Design the inflatable ring that seals and locks the round door of a spin dryer. It sits in a channel in the rim of a 284 mm acrylic window. The channel is 12 mm wide and 7 mm deep, so its floor is 270 mm across. Shut, the window stands inside a steel mouth of 290 mm bore.

Vented, the ring must not stand out of the channel. At 1 bar of nitrogen it must press on the mouth all round. It may also be inflated with the door open, and must then stay in its channel.

A separate rubber strip with the gas stem will be vulcanised between your side walls at the channel floor. It closes the section and will be made to your width. Expect deionised water, nitrogen at 80 °C and alcohol wipes. Yearly need: 300.

The ring has to grow 3 mm outward without being strained much. A plain crown 12 mm wide that bulges by 3 mm becomes an arc of 13.9 mm, a stretch of 16%. So the crown has a fold, 2.8 mm wide and 2.6 mm deep, which with its rounded corners holds about 3 mm of spare length, where that arc takes 1.9 mm, and rolls out under gas. Round the ring, 284 to 290 mm is only 2%.

The material is FKM, for the 80 °C gas. The walls are 1.2 mm thick. Slack, the ring is 284 mm across, level with the window's rim.

At the channel floor each side has a 0.3 mm bead, so the foot is 12.6 mm wide in a 12 mm channel and grips it.

The section is open toward the centre. That lets it be moulded round a loose core disc and then stretched off it, from 270 to 281.6 mm, or 4%. The added strip closes it afterwards.

The part in CadQuery (millimetres):

```python
"""Door seal. With its base vulcanised in, a closed tube whose beads grip the channel's walls. Gas rolls the fold in its crown out against the bowl mouth;
with the door open it only swells"""

import cadquery as cq

WINDOW_D = 284
SEAL_W, SEAL_H, SEAL_WALL, SEAL_BEAD, SEAL_FOLD = 12, 7, 1.2, 0.3, (2.8, 2.6)  # the last: width and depth of the fold in its crown
SEAL_FLOOR = WINDOW_D / 2 - SEAL_H


def outline(corners):
    """A closed outline through corners (x, y) or (x, y, radius)."""
    points = [c[:2] for c in corners]
    sketch = cq.Sketch().polygon(points + points[:1])
    for x, y, *radius in corners:
        if any(radius):
            sketch = sketch.vertices(cq.selectors.NearestToPointSelector((x, y, 0))).fillet(radius[0]).reset()
    return sketch


def both_faces(side):
    """The section of a ring that is alike on both sides of z = 0."""
    return outline([*side, *[(r, -z, *radius) for r, z, *radius in reversed(side)]])


r, half, t, groove, root = WINDOW_D / 2, SEAL_W / 2, SEAL_WALL, SEAL_FOLD[0] / 2, WINDOW_D / 2 - SEAL_FOLD[1]
outside = [(root, groove, 1), (r, groove, 1.5), (r, half, 1.5), (SEAL_FLOOR + 2, half), (SEAL_FLOOR, half + SEAL_BEAD)]
inside = [(SEAL_FLOOR, half - t), (r - t, half - t, 1.5 - t), (r - t, groove + t, 1.5 - t), (root - t, groove + t, 1 + t)]
seal = cq.Workplane("XZ").placeSketch(both_faces(outside + inside)).revolve(360, (0, 0, 0), (0, 1, 0))

result = seal
```
